- First gear on the motor that turns a robot vacuum's side brush.
- Shaft: 2 mm, with a straight knurl 2.08 mm over its crests, from 2 to 6 mm off the motor's face (the datum). A 0.3 mm chamfer then ends the shaft at 6.3 mm.
- Mating gear: 50 teeth, module 0.5, 20°, profile shift −0.3, centres 15.0 mm, lying 3.35 to 5.85 mm off the motor's face. Ratio 5 to 1.
- The gear sits from 2.1 to 6.1 mm off the face.
- The motor's bearing boss, 6.4 mm across, stands 1.5 mm off the face. The motor plate has a 6.6 mm hole round it and ends 1.6 mm off the face; the case floor is 9.6 mm off.
- 4,500 rpm; 6.4 mN m when hair stalls the brush. Greased, and warm from the motor.
- 200,000 a year, two per robot.

Ratio and centres fix 10 teeth of module 0.5. With a shift of +0.3 the root circle is 4.05 mm, which leaves a ring of 1.0 mm round the 2 mm bore. That ring has to hold a press fit of 0.08 mm on a warm, knurled shaft for good. A plastic ring would creep and slip, so it is brass, turned from bar and hobbed.

The teeth have an easy life: 6.4 mN m / 2.5 mm = 2.6 N at stall. Length is set by grip and cover. At 4 mm nearly the whole bore sits on the knurl, and the teeth overlap the 2.5 mm mating face at both ends. The outside is 6.3 mm, just under the plate's 6.6 mm hole. It is a plain gear without a hub.

CAD program (build123d, mm):

```python
"""Brush pinion. Its end at z = 0 lies 6.1 mm off the motor's face, and z runs toward the motor."""

from functools import cache
from math import acos, cos, degrees, pi, radians, sin, tan
from build123d import *

DRAFT = 0.6
MODULE, PRESSURE_ANGLE, SHIFT, BACKLASH = 0.5, 20, 0.3, 0.06
BRUSH_TEETH = (10, 50)
PINION_FACE = 4
MOTOR_SHAFT = 2
ADD = Mode.ADD
CUT = Mode.SUBTRACT


def polar(r, angle):
    return r * cos(radians(angle)), r * sin(radians(angle))


def outline(*corners, r=0):
    """A closed sketch through corners (x, y) or (x, y, fillet radius)."""
    with BuildSketch() as sketch:
        Polygon(*[corner[:2] for corner in corners], align=None)
        for corner in corners:
            if radius := corner[2] if len(corner) > 2 else r:
                fillet(sketch.vertices().sort_by_distance(corner[:2])[0], radius)
    return sketch.sketch


def pad(sketch, z0, z1, mode=ADD, draft=DRAFT, corner=0):
    """Extrudes a sketch that lies at z0; draft narrows it toward z1, where corner rounds its edges."""
    root = Plane((0, 0, z0), z_dir=(0, 0, z1 - z0))
    solids = [Solid.extrude(Pos(Z=z0) * face, (0, 0, z1 - z0)) for face in sketch.faces()]
    solids = [solid.draft(solid.faces().sort_by(Axis.Z)[1:-1], root, draft) if draft else solid for solid in solids]
    add([solid.fillet(corner, solid.faces().sort_by(Axis.Z, reverse=z1 < z0)[-1].edges()) if corner else solid for solid in solids], mode=mode)


def turned(*profile, mode=ADD):
    """Revolves a profile (radius, z) about z."""
    add(revolve(Plane.XZ * outline(*profile), Axis.Z, mode=Mode.PRIVATE), mode=mode)


def boss(d, z0, z1, mode=ADD, draft=DRAFT, corner=0):
    """A round boss or hole of diameter d at z0; draft narrows it toward z1, where corner rounds its edge."""
    turned((0, z0), (d / 2, z0), (d / 2 - abs(z1 - z0) * tan(radians(draft)), z1, corner), (0, z1), mode=mode)


def rod(d, z0, z1, mode=ADD):
    boss(d, z0, z1, mode, draft=0)


def bore(d, z0, z1):
    rod(d, z0, z1, CUT)


def gear_plan(teeth, pinion, module=MODULE):
    """Involute teeth. A pinion has a tooth on the x axis, a wheel a gap."""
    shift, angle = SHIFT if pinion else -SHIFT, radians(PRESSURE_ANGLE)
    pitch = module * teeth / 2
    base, tip, root = pitch * cos(angle), pitch + module * (1 + shift), pitch - module * (1.25 - shift)

    def half(r):
        roll = acos(min(base / r, 1))
        return degrees((pi / 2 + 2 * shift * tan(angle) - BACKLASH / module) / teeth + tan(angle) - angle - tan(roll) + roll)

    flank, step = (root, (root + tip) / 2, tip), 360 / teeth
    edges = []
    for k in range(teeth):
        middle = (k + 0.5 * (not pinion)) * step
        rising, falling = [polar(r, middle - half(r)) for r in flank], [polar(r, middle + half(r)) for r in reversed(flank)]
        edges += [Edge.make_three_point_arc(*rising), Edge.make_line(rising[2], falling[0]), Edge.make_three_point_arc(*falling),
                  Edge.make_line(falling[2], polar(root, middle + step - half(root)))]
    return Face(Wire(edges))


def pinion(teeth):
    with BuildPart() as part:
        pad(gear_plan(teeth, True), 0, PINION_FACE, draft=0)
        bore(MOTOR_SHAFT, 0, PINION_FACE)
    return part.part


@cache
def make_brush_pinion():
    return pinion(BRUSH_TEETH[0])


result = make_brush_pinion()
```
